The same housing serves both swivels of a water monitor: axis upright with the water seal on top, and axis level with the worm below. It turns on its spindle. Heights are from the cover joint.

- Bearings: 72 x 12 mm from -2 to 10; 65 x 7 from 45 to 52. Lip seal 60 x 8 from 66 to 74.
- Worm wheel, 71.2 mm across, at 19; stop ring, 68 mm, from 26 to 37. The housing goes on over both.
- Worm axis 42.75 mm from the swivel axis, at 19. Along it from the wheel: 14 mm needle cup at -22.5, 28 mm bearing from 54 to 64, 60 mm square gearhead at 71, centred at height 29, with four M4.
- Pipe flange at 82: four M6 on 94 mm. Cover: four M6 on 105 mm.
- Facing the stop ring at 32: an M8 stop screw, 110° round from the worm's side toward the motor, and an M5 limit switch 20° to each side of it. Opposite the worm: an M6 grease nipple at 24.
- Loads: 2.4 kN of water along the axis, 1.6 kN of worm thrust, 2.0 kN sideways at the smaller bearing.
- Seal leakage must not reach the gears.
- 1,200 a year, outdoors.

This shape has two crossing bores, a flange and a motor plate. I cast it in A356 in sand with a core, parted on a plane through the swivel axis with 1.5° of draft, then turn, bore and paint it. The motor plate and the tunnel's motor end stand clear of that plane, the plate by 13 mm, so a second sand core must form the gap, or the pattern will not draw. The plate and the flange's back lie along the draw, and without draft would tear the sand. Over 60 and 54 mm they thicken toward the plane by 1.6 and 1.4 mm, on top of 0.3 mm of stock. A 40 mm cutter, its shank outside the rim, spot-faces this off where the eight nuts bear. The plate's edge toward the flange is drafted too; its face and its edge at the cover joint are machined. At 1,200 a year a cored steel die would be hard to repay.

The main bore steps down from the cover side: 72, 69, then 65 mm. The 72 mm bore runs on to 27 mm, so the wheel passes with 0.4 mm all round. The large bearing slides in its seat and the small one is pressed, so the housing goes on cold.

Between lip seal and gears lie a gutter and a grease-ring groove. A 3 mm weep hole leaves the gutter on the worm's side. That is its lowest point with the axis level, and with the axis upright the hole lies at the gutter's floor.

The worm's tunnel, 34 mm across, stands on a drafted web. It ends in a plate for the gearhead, 8 mm thick under the nuts.

The part in build123d (millimetres):

```python
"""Gear housing."""

import math
from build123d import *
from build123d.topology import topo_explore_connected_faces

MODULE = 1.5
TEETH = 45
WORM_PITCH_D = 18
WHEEL_R = MODULE * TEETH / 2
CENTRES = WHEEL_R + WORM_PITCH_D / 2
WORM_Z = 19
HOUSING_LENGTH, FLANGE_R, FLANGE_T, FLANGE_BOLT_R = 82, 54, 11, 47
FLANGE_BACK = HOUSING_LENGTH - FLANGE_T
CHAMBER_R, NECK_R, WAIST_R = 43, 38, 35
COVER_BOLT_R = 52.5
COVER_BOLT_ANGLE = -31
EAR_R = 7.5
SEAM_H = 0.4
SEAM_ANGLE = 1.4
SHORT_EAR, TALL_EAR, SAND_DRAFT = 18, 34, 1.5
SAND_SLOPE = math.tan(math.radians(SAND_DRAFT))
EARS = (TALL_EAR, SHORT_EAR, SHORT_EAR, SHORT_EAR)
EAR_SEAT_AT, EAR_SEATS = COVER_BOLT_R + 13, [(COVER_BOLT_ANGLE + 90 * k, EARS[k]) for k in (0, 2, 3)]  # seats for the screw heads
M6_CLEAR = 6.6
M4_CLEAR = 4.5
THRUST_BEARING, GUIDE_BEARING = (50, 72, 12), (50, 65, 7)  # 6910 and 6810
RING_Z = 26
GUIDE_Z = 45
SEAL_Z = 66
GREASE_GROOVE = (26.6, 54.5, 57.2)
LEAK_GROOVE, WEEP_Z, WEEP_D = (28, 58.6, 63), 60, 3  # between the lip seal and the grease ring, drained at its floor
FACE_SEAL, COVER_SEAL = (33.6, HOUSING_LENGTH - 2.1), (38.7, 1.5)
RING_LOBE_R = 34
RING_MID = 32
STOP_ANGLE = 110
SENSOR_SPREAD = 20
STUD_DEPTH = 12
NIPPLE_Z, NIPPLE_BOSS_R, NIPPLE_SEAT, NIPPLE_DEPTH = 24, 8, 53, 8
HOUSING_OUTSIDE = [(CHAMBER_R, 0), (CHAMBER_R, 43, 3), (NECK_R, 45, 2), (NECK_R, 61, 2), (WAIST_R, 63.5, 3), (WAIST_R, FLANGE_BACK)]
SEAT_FIT = 0.02  # the thrust bearing's seat is this much loose and the guide bearing's this much tight
THRUST_SEAT_R, GUIDE_SEAT_R = (THRUST_BEARING[1] + SEAT_FIT) / 2, (GUIDE_BEARING[1] - SEAT_FIT) / 2
CHAMBER_END, GUIDE_SEAT_END, LAND_R = RING_Z + 1, GUIDE_Z + GUIDE_BEARING[2], 25.25
HOUSING_BORE = [(COVER_SEAL[0], 0), COVER_SEAL, (36.5, COVER_SEAL[1]), (THRUST_SEAT_R, COVER_SEAL[1] + 0.5), (THRUST_SEAT_R, CHAMBER_END), (RING_LOBE_R + 0.5, CHAMBER_END),
                (RING_LOBE_R + 0.5, 40), (GUIDE_SEAT_R, GUIDE_Z), (GUIDE_SEAT_R, GUIDE_SEAT_END), (30, GUIDE_SEAT_END), (29, GUIDE_SEAT_END + 1), (LAND_R, GUIDE_SEAT_END + 1),
                (LAND_R, SEAL_Z)]
HOUSING_MOUTH = [(FACE_SEAL[0], HOUSING_LENGTH), FACE_SEAL, (30.4, FACE_SEAL[1]), (30, FACE_SEAL[1] - 0.8), (30, SEAL_Z), (LAND_R, SEAL_Z)]
TUNNEL_R, TUNNEL_NECK_R, TUNNEL_END, TUNNEL_BORE_R, KNOCK_OUT_D, KNOCK_OUT_Z = 17, 18.6, -29, 11, 8, -36
PLATE_BACK, PLATE_FACE, FRAME, FRAME_BOLT_R, SHAFT_OFFSET = 63, 71, 60, 35, 10  # 2GN gearhead: four M4 on a 70 mm circle
END_BEARING, WORM_BEARING = (10, 14, 10), (15, 28, 10)  # BK1010 and 3902
END_SEAT_Z = -22.5
TUNNEL_FLOOR = -11
WORM_BEARING_Z = 54
END_SEAT_D = END_BEARING[1] - SEAT_FIT
END_SEAT_MOUTH = END_SEAT_Z + END_BEARING[2]
PLATE_SEAL = (16, PLATE_FACE - 1.15)
WEB, WEB_END = 28, 39
TUNNEL_NOSE = [(0, TUNNEL_END), (TUNNEL_R, TUNNEL_END + 0.7, 3), (TUNNEL_R, TUNNEL_END + 4), (0, TUNNEL_END + 4)]
TUNNEL_NECK = [(TUNNEL_R, WEB_END), (TUNNEL_R, PLATE_BACK - 14, 8), (TUNNEL_NECK_R, PLATE_BACK - 10, 8), (TUNNEL_NECK_R, PLATE_BACK + 1)]
TUNNEL_BORE = [(KNOCK_OUT_D / 2, KNOCK_OUT_Z), (KNOCK_OUT_D / 2, END_SEAT_Z), (END_SEAT_D / 2, END_SEAT_Z), (END_SEAT_D / 2, END_SEAT_MOUTH),
               (TUNNEL_BORE_R, TUNNEL_FLOOR), (TUNNEL_BORE_R, WORM_BEARING_Z), (WORM_BEARING[1] / 2, WORM_BEARING_Z), (WORM_BEARING[1] / 2, PLATE_SEAL[1] - 0.4),
               (WORM_BEARING[1] / 2 + 0.4, PLATE_SEAL[1]), PLATE_SEAL, (PLATE_SEAL[0], PLATE_FACE)]
SPOT_FACE_R = 20
SPOT_FACE_T = 3
NUT_SEAT_OUT = 12.5  # the cutter turns this far outside a nut, so that its shank clears the rim
SEAT_STOCK = 0.3  # so that the cutter cleans the whole seat


def polar(radius, angle):
    return radius * math.cos(math.radians(angle)), radius * math.sin(math.radians(angle))


FLANGE_BOLTS = [polar(FLANGE_BOLT_R, 45 + 90 * k) for k in range(4)]
COVER_BOLTS = [polar(COVER_BOLT_R, COVER_BOLT_ANGLE + 90 * k) for k in range(4)]
COVER_STUDS, COVER_SCREWS = COVER_BOLTS[:2], COVER_BOLTS[2:]
FRAME_BOLTS = [(SHAFT_OFFSET + x, y) for x, y in (polar(FRAME_BOLT_R, 45 + 90 * k) for k in range(4))]
FLANGE_SEATS = [polar(FLANGE_BOLT_R + NUT_SEAT_OUT, 45 + 90 * k) for k in range(4)]
FRAME_SEATS = [(SHAFT_OFFSET + x, y) for x, y in (polar(FRAME_BOLT_R + NUT_SEAT_OUT, 45 + 90 * k) for k in range(4))]
WORM_PLANE = Plane((CENTRES, 0, WORM_Z), x_dir=(0, 0, 1), z_dir=(0, 1, 0))


def outline(points, plane):
    """A sketch through the corners; a third number rounds that corner."""
    points = [p for p, q in zip(points, [*points[1:], points[0]]) if p[:2] != q[:2]]
    with BuildSketch(plane) as sketch:
        Polygon(*[p[:2] for p in points], align=None)
        for p in points:
            if len(p) > 2:
                fillet(sketch.vertices().sort_by_distance((p[0], p[1], 0))[0], p[2])
    return sketch.sketch


def half_section(points, about=Plane.XY):
    """The half section through (radius, height) corners, to revolve about a plane's normal."""
    return outline(points, Plane(about.origin, x_dir=about.x_dir, z_dir=-about.y_dir))


def normal(plane):
    return Axis(plane.origin, plane.z_dir)


def band(inner, outer, low, high):
    return [(inner, low), (outer, low), (outer, high), (inner, high)]


def filled(points):
    """The corners closed on the axis."""
    return [(0, points[0][1]), *points, (0, points[-1][1])]


def radial(angle, radius, z):
    """The plane that faces outward at that angle, radius and height."""
    return Plane((*polar(radius, angle), z), x_dir=(0, 0, 1), z_dir=(*polar(1, angle), 0))


def cover_sketch(plane):
    """The cover's outline. Three of its ears run on to the parting plane, so that the housing leaves the sand."""
    with BuildSketch(plane) as sketch:
        Circle(CHAMBER_R)
        with PolarLocations(COVER_BOLT_R - 6, 4, COVER_BOLT_ANGLE):
            SlotCenterToCenter(12, 2 * EAR_R)
        for x, y in (COVER_STUDS[0], *COVER_SCREWS):
            with Locations((x, y)):
                tangent = polar(EAR_R, math.copysign(90 - math.copysign(SAND_DRAFT, x), y))
                corners = [tangent, (-x, tangent[1] + math.copysign((abs(x) + abs(tangent[0])) * SAND_SLOPE, y)), (-x, -y / 2), (0, 0)]
                Polygon(*(corners if x * y > 0 else corners[::-1]), align=None)
        fillet([v for v in sketch.vertices() if abs(math.hypot(v.X, v.Y) - CHAMBER_R) < 0.01 and abs(v.Y) > 1], 4)
    return sketch.sketch


def ear(place, height):
    """One of the housing's ears, with its top drafted and blended in."""
    x, y = place
    with BuildPart() as part:
        with BuildSketch():
            add(cover_sketch(Plane.XY))
            with Locations(Rot(0, 0, math.degrees(math.atan2(y, x)) + 5)):
                Polygon((0, 0), polar(100, -43), polar(100, 43), align=None, mode=Mode.INTERSECT)
        extrude(amount=height + 6)
        revolve(half_section(filled([(62, 0), (62, height + 0.1), (CHAMBER_R - 0.2, height + 1.2, 3), (CHAMBER_R - 0.2, height + 5)])), Axis.Z, mode=Mode.INTERSECT)
    return part.part


def seam(points, angle, about=Plane.XY):
    """The fine ridge that the mould's parting leaves along a round casting's outline."""
    ridge = [(r + SEAM_H, z) for r, z, *_ in points] + [(r - 2, z) for r, z, *_ in points[::-1]]
    with BuildPart() as part:
        revolve(half_section(ridge, Plane(about.location * Rot(0, 0, angle - SEAM_ANGLE / 2))), normal(about), SEAM_ANGLE)
    return part.part


def inside_corners(part):
    """The sharp edges where two faces of a casting meet in a hollow."""
    found = []
    for edge in part.edges():
        faces, at = [Face(f) for f in topo_explore_connected_faces(edge, part)], edge.position_at(0.5)
        if len(faces) == 2:
            a, b = (face.normal_at(at) for face in faces)
            if a.dot(b) < 0.95 and part.is_inside(at + (a - b).normalized() * 0.2):
                found.append(edge)
    return found


def pipe_flange():
    """The pipe flange, its back drafted both ways from the parting plane."""
    back, rise = FLANGE_BACK - SEAT_STOCK, FLANGE_R * SAND_SLOPE
    section = [(0, back - rise), (2 * FLANGE_R, back + rise), (2 * FLANGE_R, HOUSING_LENGTH), (-2 * FLANGE_R, HOUSING_LENGTH), (-2 * FLANGE_R, back + rise)]
    with BuildPart() as part:
        extrude(outline(section, Plane.XZ), 2 * FLANGE_R, both=True)
        with BuildSketch():
            Circle(FLANGE_R)
        extrude(amount=HOUSING_LENGTH + 1, mode=Mode.INTERSECT)
    return part.part


def motor_plate():
    """The gearhead's plate. Its back and upper edge are drafted, its face and lower edge machined."""
    back, far, top = PLATE_BACK - SEAT_STOCK, CENTRES + FRAME / 2, FRAME - 1 - WORM_Z
    corners = [(-WORM_Z, -FRAME / 2, 4), (top + FRAME * SAND_SLOPE, -FRAME / 2, 4), (top, FRAME / 2, 4), (-WORM_Z, FRAME / 2, 4)]
    with BuildPart() as part:
        extrude(outline(corners, WORM_PLANE), PLATE_FACE + 1, both=True)
        with BuildSketch(Plane.XY.offset(-1)):
            Polygon((0, back - far * SAND_SLOPE), (2 * far, back + far * SAND_SLOPE), (2 * far, PLATE_FACE), (0, PLATE_FACE), align=None)
        extrude(amount=FRAME + 5, mode=Mode.INTERSECT)
    return part.part


def housing_body():
    """The housing's outside, as it leaves the sand."""
    with BuildPart() as body:
        revolve(half_section(filled(HOUSING_OUTSIDE)), Axis.Z)
        with BuildSketch(radial(180, NIPPLE_SEAT, NIPPLE_Z)):
            Circle(NIPPLE_BOSS_R)
        extrude(amount=-15, taper=-8)
        fillet([edge for edge in inside_corners(body.part) if edge.position_at(0.5).Z < NIPPLE_Z + 12], 3)
        # worm tunnel on the web that carries it, and the motor plate
        with BuildSketch(WORM_PLANE.offset(TUNNEL_END + 4)):
            Circle(TUNNEL_R)
            x, y = polar(TUNNEL_R, SAND_DRAFT)
            Polygon((x, y), (-x, y), (-x - WEB * SAND_SLOPE, y - WEB), (x + WEB * SAND_SLOPE, y - WEB), align=None)
        extrude(amount=WEB_END - TUNNEL_END - 4)
        fillet([edge for edge in inside_corners(body.part) if WORM_Z + TUNNEL_R - 1 < edge.position_at(0.5).Z < WORM_Z + TUNNEL_R + 2], 3)
        revolve(half_section(TUNNEL_NOSE, WORM_PLANE), normal(WORM_PLANE))
        revolve(half_section(filled(TUNNEL_NECK), WORM_PLANE), normal(WORM_PLANE))
        add(motor_plate())
        add(pipe_flange())
        for place, height in zip(COVER_BOLTS, EARS):
            add(ear(place, height))
        add(seam([(CHAMBER_R, SHORT_EAR + 4), (CHAMBER_R, 42), (NECK_R, 45.5), (NECK_R, 60.5), (WAIST_R, 64), (WAIST_R, FLANGE_BACK - 4)], 270))
        for angle in (90, 270):
            add(seam([(FLANGE_R, FLANGE_BACK + 0.5), (FLANGE_R, HOUSING_LENGTH - 0.5)], angle))
    return body.part


with BuildPart() as housing:
    add(housing_body())
    for angle, height in EAR_SEATS:
        with Locations((*polar(EAR_SEAT_AT, angle), height)):
            Cylinder(SPOT_FACE_R, SPOT_FACE_T, align=(Align.CENTER, Align.CENTER, Align.MIN), mode=Mode.SUBTRACT)
    # seats for the flange's and the gearhead's nuts
    with Locations(*[(x, y, FLANGE_BACK) for x, y in FLANGE_SEATS]):
        Cylinder(SPOT_FACE_R, SPOT_FACE_T, align=(Align.CENTER, Align.CENTER, Align.MAX), mode=Mode.SUBTRACT)
    with Locations(WORM_PLANE.offset(PLATE_BACK)), Locations(*FRAME_SEATS):
        Cylinder(SPOT_FACE_R, SPOT_FACE_T, align=(Align.CENTER, Align.CENTER, Align.MAX), mode=Mode.SUBTRACT)
    # swivel bore
    revolve(half_section(filled([*HOUSING_BORE, *HOUSING_MOUTH[-2::-1]])), Axis.Z, mode=Mode.SUBTRACT)
    for groove in (GREASE_GROOVE, LEAK_GROOVE):
        revolve(half_section(band(0, *groove)), Axis.Z, mode=Mode.SUBTRACT)
    revolve(half_section(filled(TUNNEL_BORE), WORM_PLANE), normal(WORM_PLANE), mode=Mode.SUBTRACT)
    with Locations(*[(x, y, HOUSING_LENGTH) for x, y in FLANGE_BOLTS]):
        Hole(M6_CLEAR / 2, FLANGE_T)
    with Locations(*COVER_SCREWS):
        Hole(M6_CLEAR / 2, SHORT_EAR)
    with Locations(COVER_STUDS[0]):
        Hole(3, TALL_EAR)
    with Locations(COVER_STUDS[1]):
        Hole(3, STUD_DEPTH)
    with Locations(WORM_PLANE.offset(PLATE_FACE)), Locations(*FRAME_BOLTS):
        Hole(M4_CLEAR / 2, PLATE_FACE - PLATE_BACK)
    with Locations(radial(180, NIPPLE_SEAT, NIPPLE_Z)):
        CounterBoreHole(2.5, 3, NIPPLE_DEPTH, 20)
    with Locations(radial(STOP_ANGLE, CHAMBER_R, RING_MID)):
        Hole(4, 12)
    with Locations(*[radial(STOP_ANGLE + side * SENSOR_SPREAD, CHAMBER_R, RING_MID) for side in (-1, 1)]):
        Hole(2.5, 12)
    with Locations(radial(0, NECK_R, WEEP_Z)):
        Hole(WEEP_D / 2, 12)

result = housing.part
```
